This ring holds two layers of a vacuum pump's fixed stack apart and lets side gas in to the rotor. Zero is its seat on two plate halves, 132.7 outside and 6 thick. Below those, the next ring offers a pilot 132.9 across and 1.2 high. At 34.4 above zero, two sheet halves 0.6 thick, also 132.7 outside, lie on it; the next ring's skirt, 133 inside, comes down to 33.4. Everything slides into a 136 bore. The rotor inside is 125 across and needs 1 mm of clearance. Two ports open through the bore's wall: 24 across at height 24, and 9.7 across at height 21.5, 90 degrees away. Gas should enter from all round, and a fitter must reach a radial M3 screw in the rotor at height 22.5, in line with the larger port. The stack is clamped with about 1.5 kN. Yearly need: 2,000.

The ring is turned from 6061-T6 tube, because its two faces must be parallel and its skirt and pilot true to each other. The skirt, 133 inside, reaches down 7 mm. It closes round both plate halves and centres on the pilot below. A matching 132.9 pilot on top takes the next ring.

Twenty 14 mm windows are drilled at height 22.5. One lines up with each port, and the one at the larger port passes the screw and its key. The other windows would open against the case, only 0.05 mm away, so an outside groove 17 wide and 1.5 deep joins them.

The bore is 127, for 1 mm round the rotor. Between windows, webs about 6 mm wide and 3 mm thick remain: 1,500 N over some 375 mm² is 4 MPa.

CAD program (CadQuery, mm):

```python
"""Port spacer."""

import cadquery as cq

BORE_R = 68  # centres the stator stack
INTERSTAGE_ANGLE = 45
SPIGOT_Z = 72
DISC_T = 1.5
DISC_GAP = 0.4
DISCS = 3
DISC_LIFT = 0.2  # more room above each disc: the preload lifts the rotor on its support, and the lowest disc dishes upward at speed
PLATE_T = 6
DRAG_SPACER = DISC_T + 2 * DISC_GAP + DISC_LIFT
DRAG_PITCH = PLATE_T + DRAG_SPACER
PLATE_Z = [SPIGOT_Z + DRAG_SPACER + i * DRAG_PITCH for i in range(DISCS - 1)]
CORE_R = 24
ROWS_Z = 120
ROW_GAP = 0.9
ROWS = 3 * [(40, 2.5, 36, 24, 4.5)] + [(40, 2.5, 36, 24, 5.5)] + 2 * [(30, 5.5, 32, 32, 5.5)] + [(CORE_R, 9, 26, 38, 0)]
ROW_Z = [ROWS_Z + sum(row[1] + row[4] for row in ROWS[:i]) for i in range(len(ROWS) + 1)]
STATOR_Z = [z + row[1] + ROW_GAP for z, row in zip(ROW_Z, ROWS[:-1])]
RING_R, RING_BORE_R = BORE_R - 0.05, 63.5
SKIRT_R, PILOT_H = 66.5, 1.2  # each spacer's skirt closes round two halves, and nests on the pilot beneath them
PILOT_R = SKIRT_R - 0.05
BALANCE_Z = 111.5
PORT_SPACER_Z = PLATE_Z[-1] + PLATE_T
PORT_SPACER, PORT_WINDOWS, PORT_WINDOW_D, WINDOW_Z = STATOR_Z[0] - PORT_SPACER_Z, 20, 14, BALANCE_Z - PORT_SPACER_Z


def profile(*points):
    """A closed (radius, height) outline, to be revolved about Z."""
    return cq.Workplane("XZ").polyline(points).close()


def band(r0, r1, z0, z1):
    return profile((r0, z0), (r1, z0), (r1, z1), (r0, z1))


def spacer_faces(height, halves):
    """A spacer's outside and inside, each from the skirt up; it stands at z = 0 on halves of the given thickness."""
    skirt, step = 0.2 - halves - PILOT_H, height - PILOT_H
    return ([(RING_R, skirt), (RING_R, step), (PILOT_R, step), (PILOT_R, height)],
            [(SKIRT_R + 0.3, skirt), (SKIRT_R, skirt + 0.3), (SKIRT_R, 0), (RING_BORE_R, 0), (RING_BORE_R, height)])


PORT_GROOVE = (RING_R - 1.5, WINDOW_Z - 8.5, WINDOW_Z + 8.5)  # joins the windows on the outside: radius, from, to

outside, inside = spacer_faces(PORT_SPACER, PLATE_T)
spacer = profile(*outside, *inside[::-1]).revolve(360, (0, 0, 0), (0, 1, 0))
groove = band(PORT_GROOVE[0], RING_R, *PORT_GROOVE[1:]).revolve(360, (0, 0, 0), (0, 1, 0))

window = cq.Solid.makeCylinder(PORT_WINDOW_D / 2, 8, cq.Vector(0, 0, 0), cq.Vector(-1, 0, 0))
windows = (
    cq.Workplane("XY", origin=(0, 0, WINDOW_Z))
    .polarArray(RING_R, INTERSTAGE_ANGLE, 360, PORT_WINDOWS)
    .eachpoint(lambda loc: window.moved(loc), useLocalCoordinates=True)
)

result = spacer.cut(groove).cut(windows)
```
